- Foot of a six-axis arm. Datum: turning axis at the floor, x forward, z up.
- Floor: four M16 on a 250 mm square centred at x 12; 12 mm dowels at x 165, y ±92.
- Reducer: 180 mm spigot, seat z 140, nine M12 from below on a 140 mm circle, one at 30°. Screw heads turn above z 146.
- Cable tube: 60 mm, flange at z 118, four M5 on 76 mm.
- Connector plate: face x -164, M5 at y 0 and ±62, z 15 and 133, and y ±62, z 74. Leads loop inside.
- Stop block: seat z 144, x -153.5, M8 at y ±16, 12 mm dowels at ±32; 52 kN sideways.
- Lifting brackets: faces y ±130, M10 at x -33 and 57, z 17 and 41.
- A plate closes the underside.
- Grease plug for the reducer: M16 x 1.5, seat 118 mm from the axis at -70°, z 126. 2 mm O-rings seal the reducer and the cable tube.
- Zero mark: face x 120, M3 at y ±8, z 135.
- Earth: M5 in the deck's underside, 53 mm from the axis at -30°; M5 outside for a strap to the floor, x -134, y -74, z 58.
- 2450 N m torque, 3200 N m tilting, 7000 in a crash; coolant mist; 300 a year.

The base has to join a round reducer to a square of bolts, and leave room inside for a cable loop. At 300 a year that is a sand casting, in ductile iron because a crash puts 52 kN into the stop's dowels.

A cone carries the reducer's load down to a foot 23 mm thick. Ears reach past the cone, so the anchor bolts are free from above. A crash across the square's diagonal pulls one bolt with up to 7000 / 0.354 N, or 20 kN.

The hollow is open below, which supports its core and lets the leads be laid in. The deck over it is 22 mm thick at the M12 screws. At the back the cone runs into a box, whose rear face takes the connector plate and whose top takes the stop block. The top ends at z 144, 2 mm under the turning screw heads.

Only seats are milled, among them the deck, the reducer pilot, the bracket pads and a 5 mm recess that keeps the bottom plate off the floor.

CAD program (build123d, mm):

```python
"""Base."""

import math
from functools import cache
from typing import NamedTuple
from build123d import *

PITCH = {3: 0.5, 4: 0.7, 5: 0.8, 6: 1.0, 8: 1.25, 10: 1.5, 12: 1.75, 16: 1.5, 25: 1.5, 36: 1.5}  # from 16: fine, for plugs and glands
TAP_DRILL = {3: 2.5, 4: 3.3, 5: 4.2, 6: 5.0, 8: 6.8, 10: 8.5, 12: 10.2, 16: 14.5, 25: 23.5, 36: 34.5}
CLEARANCE = {3: 3.4, 4: 4.5, 5: 5.5, 6: 6.6, 8: 9, 10: 11, 12: 13.5}
DRILL_POINT = 140
LEAD_IN = 0.8
O_GROOVE = (2.8, 1.55)
DRAFT = math.tan(math.radians(1.2))
DOWEL, DOWEL_DEEP = (12, 28), (16.5, 12.5)  # ISO 8734, hardened: across, long; and its holes in the iron and in the steel


class Holes(NamedTuple):
    """Like holes in a face, whose normal points out of the metal. kind: "through", "blind", "reamed", "reamed through", "tapped" or "tapped through"."""
    face: Plane
    points: list
    d: float
    depth: float
    kind: str = "through"
    sink: tuple = ()  # a counterbore: diameter, depth

    @property
    def drilled(self):
        """How deep the drill's full diameter goes."""
        return self.depth + {"tapped": 2 * PITCH.get(self.d, 0), "reamed": 1.5}.get(self.kind, 0)


class Bore(NamedTuple):
    """A stepped bore with a lead-in: (diameter, depth from the face), the widest first."""
    face: Plane
    steps: list


def top(z, x=0, y=0):
    return Plane((x, y, z), (1, 0, 0), (0, 0, 1))


def under(z, x=0, y=0):
    return Plane((x, y, z), (1, 0, 0), (0, 0, -1))


def near(y, x=0, z=0):
    return Plane((x, y, z), (1, 0, 0), (0, -1, 0))


def far(y, x=0, z=0):
    return Plane((x, y, z), (1, 0, 0), (0, 1, 0))


def front(x, y=0, z=0):
    return Plane((x, y, z), (0, 1, 0), (1, 0, 0))


def back(x, y=0, z=0):
    return Plane((x, y, z), (0, -1, 0), (-1, 0, 0))


def polar(r, angle, x=0, y=0):
    return (x + r * math.cos(math.radians(angle)), y + r * math.sin(math.radians(angle)))


def circle_of(d, count, start=0.0):
    return [polar(d / 2, start + 360 * k / count) for k in range(count)]


def grid(xs, ys):
    return [(x, y) for x in xs for y in ys]


FOOT_X, FOOT_THICK, FOOT_HALF, ANCHOR_SQUARE = 12, 23, 130, 250
BASE_TOP, DECK_UNDER = 144, 118
CONE = [(FOOT_THICK - 2, 10, 143, 129), (60, 6, 130.5, 125), (100, 2.5, 124.5, 121), (BASE_TOP, 0.5, 121, 119)]  # z, x of its middle, half sizes
BOX_BACK, BOX_HALF, BOX_ROOF = -164, 72, 16
WINDOW = (108, 102, 71)  # wide, high, z of its middle
BRACKET_SPAN = 77
BRACKET_HOLE_X, BRACKET_HOLE_Z = 45, (17, 41)
PLUG_ANGLE, PLUG_Z, PLUG_SEAT = -70, 126, 118
MARK_X = 120
MARK_Z = 135
STOP_X = (BOX_BACK, -143)
PLATE_Z = 74
FLOOR_RECESS = 5
FLOOR_POINTS = [(x, s * y) for x, y in ((137, 30), (106, 81), (10, 114), (-86, 81), (-130, 63)) for s in (1, -1)]
CARRIER_D, CARRIER_Z, TUBE_D = 180, 140, 60
CARRIER_POINTS = circle_of(140, 9, 30)
BASE_SEAT = Bore(top(BASE_TOP), [(CARRIER_D, BASE_TOP - CARRIER_Z), (120.6, BASE_TOP - CARRIER_Z + O_GROOVE[1]), (112, 8), (TUBE_D, BASE_TOP - DECK_UNDER)])
TUBE_RING_SEAT = TUBE_D + 2 * O_GROOVE[0]
CARRIER_HOLES = Holes(top(CARRIER_Z), CARRIER_POINTS, CLEARANCE[12], CARRIER_Z - DECK_UNDER)
ANCHOR_HOLES = Holes(under(0, FOOT_X), grid(*[(-ANCHOR_SQUARE / 2, ANCHOR_SQUARE / 2)] * 2), 18, FOOT_THICK)
DOWEL_HOLES = Holes(under(0), grid([165], (-92, 92)), 12, FOOT_THICK, "reamed through")
FLOOR_HOLES = Holes(under(FLOOR_RECESS), FLOOR_POINTS, 4, 8, "tapped")
TUBE_HOLES = Holes(under(DECK_UNDER), circle_of(76, 4), 5, 10, "tapped")
STOP_HOLES = Holes(top(BASE_TOP), grid([sum(STOP_X) / 2], (-16, 16)), 8, 15, "tapped")
STOP_DOWEL_HOLES = Holes(top(BASE_TOP), grid([sum(STOP_X) / 2], (-32, 32)), DOWEL[0], DOWEL_DEEP[0], "reamed")
GREASE_WAY = Holes(top(CARRIER_Z), [polar(50, PLUG_ANGLE)], 8, CARRIER_Z - PLUG_Z, "blind")
EARTH_ANGLE = -30
EARTH_HOLE = Holes(under(DECK_UNDER), [polar(53, -EARTH_ANGLE)], 5, 10, "tapped")  # in the bare, milled deck
BOND_HOLE = Holes(near(-BOX_HALF - 2, -134, 58), [(0, 0)], 5, 9, "tapped")  # for the earth strap to the floor
PLUG_FACE = Plane((*polar(PLUG_SEAT, PLUG_ANGLE), PLUG_Z), (0, 0, 1), (*polar(1, PLUG_ANGLE), 0))
PLUG_HOLE = Holes(PLUG_FACE, [(0, 0)], 16, 13, "tapped")
PLUG_WAY = Holes(PLUG_FACE, [(0, 0)], 8, PLUG_SEAT - 47, "blind")
BRACKET_HOLES = [Holes(face, [(x, z * up) for x in (-BRACKET_HOLE_X, BRACKET_HOLE_X) for z in BRACKET_HOLE_Z], 10, 15, "tapped")
                 for face, up in ((near(-FOOT_HALF, FOOT_X), 1), (far(FOOT_HALF, FOOT_X), -1))]
PLATE_HOLES = Holes(back(BOX_BACK, 0, PLATE_Z), grid((-62, 0, 62), (-59, 59)) + grid((-62, 62), [0]), 5, 12, "tapped")
MARK_HOLES = Holes(front(MARK_X, 0, MARK_Z), grid((-8, 8), [0]), 3, 6, "tapped")


def outline(plane, corners):
    """A polygon on a plane; a corner (u, v, r) is rounded."""
    face = Face(Wire.make_polygon([c[:2] for c in corners]))
    for u, v, r in (c for c in corners if len(c) > 2 and c[2]):
        face = face.fillet_2d(r, [face.vertices().sort_by_distance((u, v, 0))[0]])
    return plane * face


def oblong(plane, u0, u1, v0, v1, r=0):
    return outline(plane, [(u0, v0, r), (u1, v0, r), (u1, v1, r), (u0, v1, r)])


def disc(plane, d, u=0, v=0):
    return plane * Face(Wire.make_circle(d / 2, top(0, u, v)))


def prism(face, plane, length):
    return Solid.extrude(face, plane.z_dir * length)


def blend(*faces, ruled=True):
    return Solid.make_loft([f.outer_wire() for f in faces], ruled)


def spun(corners, plane=Plane.XY):
    """A profile of (radius, z) turned about the plane's normal."""
    return plane * Solid.revolve(outline(Plane.XZ, corners), 360, Axis.Z)


def pad(plane, u0, u1, v0, v1, high, r=3, slope=2 * DRAFT):
    """An oblong boss with draft, whose top lies in the plane."""
    g = slope * high
    return blend(oblong(plane, u0, u1, v0, v1, r), oblong(plane.offset(-high), u0 - g, u1 + g, v0 - g, v1 + g, r + g))


def remove(*tools):
    add(list(tools), mode=Mode.SUBTRACT)


def ease(body, radius, *places):
    """Fillets the edges whose middles lie nearest these places."""
    edges = body.edges()
    fillet([min(edges, key=lambda e: (e @ 0.5 - Vector(p)).length) for p in places], radius)


def both_sides(*places):
    return [(x, s * y, z) for x, y, z in places for s in (1, -1)]


def edges_at(body, plane):
    return [e for e in body.edges() if all(abs(plane.to_local_coords(e @ t).Z) < 1e-3 for t in (0, 0.5, 1))]


def point_of(d):
    return d / 2 / math.tan(math.radians(DRILL_POINT / 2))


def drill(*patterns):
    for h in patterns:
        core = TAP_DRILL[h.d] if h.kind == "tapped" else round(h.d - 0.2, 1) if h.kind == "reamed" else h.d
        side = [(h.sink[0] / 2, 0), (h.sink[0] / 2, -h.sink[1]), (h.d / 2, -h.sink[1])] if h.sink else [(h.d / 2, 0)]
        if "through" in h.kind:
            end = [(h.d / 2, -h.depth - 0.5), (0, -h.depth - 0.5)]
        else:
            end = [(h.d / 2, -h.depth), (core / 2, -h.depth)] * (core < h.d) + [(core / 2, -h.drilled), (0, -h.drilled - point_of(core))]
        tool = spun([(0, 0), *side, *end])
        remove(*[tool.moved(h.face.location * Pos(*p)) for p in h.points])


def bore(*bores):
    for b in bores:
        r = b.steps[0][0] / 2
        wall, z = [(0, 0), (r + LEAD_IN, 0)], -LEAD_IN
        for d, depth in b.steps:
            wall, z = wall + [(d / 2, z), (d / 2, -depth)], -depth
        remove(spun(wall + [(0, z)], b.face))


def base_cone(wall=0):
    rows = [(z, x, a - wall, b - wall) for z, x, a, b in CONE]
    return Solid.make_loft([Wire([Edge.make_ellipse(a + 0.01, b, top(z, x))]) for z, x, a, b in rows])


def foot_corners(g=0):
    """The foot's outline, grown by g: two ears in front with the dowel holes, two at the back."""
    side, ear = FOOT_HALF + g, 148 + g
    half = [(156 + g, 55, 20), (183 + g, 78 - g, 10), (183 + g, 115, 14), (166 + g, ear, 18), (112 - g, ear, 8), (104 - g, side, 4),
            (-80 + g, side, 4), (-88 + g, ear, 8), (-139 - g, ear, 20), (-139 - g, 60, 0)]
    return half + [(x, -y, r) for x, y, r in half[::-1]]


@cache
def base_outside():
    with BuildPart() as body:
        add(blend(outline(top(0), foot_corners(0.25)), outline(top(FOOT_THICK), foot_corners(-0.25))))
        add(base_cone())
        lean = DRAFT * BASE_TOP
        add(blend(oblong(top(0), BOX_BACK, -60, -BOX_HALF - lean, BOX_HALF + lean, 3), oblong(top(BASE_TOP), BOX_BACK, -60, -BOX_HALF, BOX_HALF, 3)))
        for x in (FOOT_X - BRACKET_HOLE_X, FOOT_X + BRACKET_HOLE_X):  # pads for the fork brackets
            add(pad(top(54), x - 13, x + 13, -FOOT_HALF - 4, FOOT_HALF + 4, 54 - 2) & prism(oblong(top(0), -200, 200, -FOOT_HALF, FOOT_HALF), top(0), 60))
        ease(body, 4, *both_sides((129, 70, 23), (-98, 73, 83), (-80, 100, 23), (-122, 75, 23), (-139, 75, 12)))
    return body.part


@cache
def base_room():
    # The hollow for the cable loop, open to the floor
    with BuildPart() as room:
        add(blend(oblong(top(0), -112, 132, -108, 108, 104), oblong(top(DECK_UNDER - 3), -108, 110, -106, 106, 104)))
        fillet(edges_at(room, top(DECK_UNDER - 3)), 8)
        extrude(oblong(top(0), BOX_BACK + 16, -80, -58, 58, 8), BASE_TOP - BOX_ROOF - 4, dir=(0, 0, 1))
        fillet(edges_at(room, top(BASE_TOP - BOX_ROOF - 4)), 2)
        extrude(oblong(back(BOX_BACK, 0, WINDOW[2]), -WINDOW[0] / 2, WINDOW[0] / 2, -WINDOW[1] / 2, WINDOW[1] / 2, 8), 20, dir=(1, 0, 0))
    return room.part


def floor_corners(g):
    # The recess for the floor plate, grown by g
    half = [(144 + g, 52 + g / 2, 30), (76 + g / 2, 120 + g, 30), (-56 - g / 2, 120 + g, 30), (-108, 68 + g, 20), (-159 - g, 68 + g, 11)]
    return half + [(x, -y, r) for x, y, r in half[::-1]]


DECK_SPOT, PLUG_SPOT, PAD_HIGH = 176, 28, 56

with BuildPart() as base:
    add(base_outside())
    remove(base_room())
    remove(prism(disc(under(DECK_UNDER), DECK_SPOT), under(0), 6))
    for holes in BRACKET_HOLES:
        remove(prism(oblong(holes.face, -BRACKET_SPAN - 10, BRACKET_SPAN + 10, -PAD_HIGH, PAD_HIGH), holes.face, 8))
    remove(prism(disc(PLUG_FACE, PLUG_SPOT), PLUG_FACE, 10))
    remove(prism(oblong(front(MARK_X), -30, 30, MARK_Z - 10, BASE_TOP + 5), front(0), 10))
    extrude(outline(top(0), floor_corners(0)), FLOOR_RECESS, dir=(0, 0, 1), mode=Mode.SUBTRACT)
    remove(prism(disc(top(DECK_UNDER), TUBE_RING_SEAT), top(0), O_GROOVE[1]))
    bore(BASE_SEAT)
    drill(CARRIER_HOLES, ANCHOR_HOLES, DOWEL_HOLES, TUBE_HOLES, EARTH_HOLE, BOND_HOLE, STOP_HOLES, STOP_DOWEL_HOLES, GREASE_WAY, PLUG_HOLE, PLUG_WAY,
          *BRACKET_HOLES, PLATE_HOLES, MARK_HOLES, FLOOR_HOLES)

result = base.part
```
